In our servo the second gear's pin starts above a fixed bridge, yet its wheel must be driven from below the bridge's top. Design that wheel. Zero height is the bush face on top of the bridge.

- Bridge, coaxial: 6.4 mm across at the top, widening to 7.6 mm at -3.65.
- Driving pinion: 12 teeth, module 0.3, 20°, shift +0.4, axis 9.6 mm away, teeth from -4.15 to -2.05. The 14.7 mm wheel below it, on the same axis, has its top at -4.15.
- Above the driver, on its axis: a 6.3 mm pinion from -2.0, then a 14.8 mm wheel from 2.8.
- Driven pinion, coaxial: 12 teeth, module 0.4, shift +0.5, turned down to 5.2 mm diameter from 0.05 to 1.45. It must turn with the wheel.

At stall it passes 0.28 N·m. It runs in grease at up to 830 rpm; we build 20,000 a year.

Drive comes in low and leaves high, with a bridge in between, so the wheel becomes a toothed rim under a hollow drum.

The rim has 2 × 9.6 / 0.3 - 12 = 52 teeth, is 1.3 mm thick and sits in the gap between the wheel below and the pinion above. The drum must pass that 6.3 mm pinion, which leaves a radius of 9.6 - 3.15 = 6.45 mm. At 12 mm outside it clears by 0.45 mm. Its 9.5 mm bore runs almost 1 mm clear of the bridge and leaves a 1.25 mm wall.

A 1.4 mm web closes the top and holds the driven pinion in a broached, toothed hole, tight by 0.01 mm a side on the tooth tops. A countersink guides the pinion in from above.

Rim and drum are one piece of 16MnCr5, turned from bar, broached, hobbed and hardened, so no joint between them can slip or run out of true.

The part in CadQuery (millimetres):

```python
"""Second wheel. A toothed rim under a hollow drum, which covers the bridge and lifts the pinion to the top level.

The part stands on Z = 0, which is 3.65 below the bush face; the constants that end in _Z are heights above the servo's underside.
"""

import math
import cadquery as cq


class Gear:
    def __init__(self, teeth, module, shift, thinned, topped=0):
        self.teeth = teeth
        self.module = module
        self.shift = shift
        self.thinned = thinned
        self.topped = topped


LEAD_IN = 0.2
MOUTH = 0.3
SECOND_WHEEL = Gear(52, 0.3, -0.4, 0.02)
SECOND_PINION = Gear(12, 0.4, 0.5, 0.02, 0.1)
PRESSURE_ANGLE, ROOT_FILLET = 20, 0.25
FACE_GAP = 0.05
FAR_PIN_Z = 34
BUSH_L = 1.5
SECOND_WHEEL_Z = 31.85
SECOND_FACE = 1.3
SECOND_SEAT = 5.2
DRUM_D, DRUM_BORE, DRUM_WEB = 12, 9.5, 1.4
SEAT_TOP_GRIP, SEAT_FLANK_GRIP, SEAT_ROOT_GAP = 0.01, 0.003, 0.1  # the grips are a side, the gap is on the diameter; a pinion's seat is left soft, and gives to the hard wheel
SECOND_PINION_Z = FAR_PIN_Z + BUSH_L + FACE_GAP
DRUM_H = SECOND_PINION_Z + DRUM_WEB - SECOND_WHEEL_Z


def tip_d(gear):
    return gear.module * (gear.teeth + 2 + 2 * (gear.shift - gear.topped))


def root_d(gear):
    return gear.module * (gear.teeth - 2.5 + 2 * gear.shift)


def seat_bore(pinion):
    """The drilled hole in a wheel, before the pinion's tooth form is broached in it."""
    return round(root_d(pinion) + SEAT_ROOT_GAP + 0.01, 1)


def polar(r, angle):
    return r * math.cos(angle), r * math.sin(angle)


def half_tooth(gear, r):
    """Half the angle that a tooth spans at radius r; below the base circle the flank is radial."""
    a = math.radians(PRESSURE_ANGLE)
    b = math.acos(min(1, gear.module * gear.teeth / 2 * math.cos(a) / r))
    thickness = math.pi / 2 + 2 * gear.shift * math.tan(a) - gear.thinned / gear.module
    return thickness / gear.teeth + math.tan(a) - a - math.tan(b) + b


def teeth(gear):
    """Involute outline with round roots, and a tooth on +X."""
    root, tip, pitch = root_d(gear) / 2, tip_d(gear) / 2, math.tau / gear.teeth
    foot = root + ROOT_FILLET * gear.module
    radii = [foot + (tip - foot) * k / 5 for k in range(6)]
    outline = cq.Workplane("XY").moveTo(*polar(foot, -half_tooth(gear, foot)))
    for n in range(gear.teeth):
        rise, fall = ([polar(r, n * pitch + side * half_tooth(gear, r)) for r in radii] for side in (-1, 1))
        next_foot = polar(foot, (n + 1) * pitch - half_tooth(gear, foot))
        outline = (
            outline.spline(rise[1:], includeCurrent=True)
            .threePointArc(polar(tip, n * pitch), fall[-1])
            .spline(fall[-2::-1], includeCurrent=True)
            .threePointArc(polar(root, (n + 0.5) * pitch), next_foot)
        )
    return outline.close()


def seat_outline(pinion, seat):
    """Corners of the toothed hole that takes a pinion's topped teeth, tight on flanks and tops."""
    inner, outer, pitch = seat_bore(pinion) / 2, seat / 2 - SEAT_TOP_GRIP, math.tau / pinion.teeth
    flank = [(r, half_tooth(pinion, r) - SEAT_FLANK_GRIP / r) for r in (inner, (inner + outer) / 2, outer)]
    tooth = [*((r, -a) for r, a in flank), (outer, 0), *flank[::-1], (inner, pitch / 2)]
    return [polar(r, n * pitch + a) for n in range(pinion.teeth) for r, a in tooth]


def toothed_hole(mate, seat, mouth):
    """Takes a pinion's seat, and is countersunk at the top, where that enters."""
    sink = seat_bore(mate) / 2 + MOUTH
    countersink = (
        cq.Workplane("XZ")
        .polyline([(0, mouth), (sink, mouth), (0, mouth - sink)])
        .close()
        .revolve(360, (0, 0, 0), (0, 1, 0))
    )
    return cq.Workplane("XY").polyline(seat_outline(mate, seat)).close().extrude(mouth).union(countersink)


drum = cq.Workplane("XY").circle(DRUM_D / 2).extrude(DRUM_H).faces(">Z").edges().chamfer(LEAD_IN)

result = (
    teeth(SECOND_WHEEL)
    .extrude(SECOND_FACE)
    .union(drum)
    .cut(cq.Workplane("XY").circle(DRUM_BORE / 2).extrude(DRUM_H - DRUM_WEB))
    .cut(toothed_hole(SECOND_PINION, SECOND_SEAT, DRUM_H))
)
```
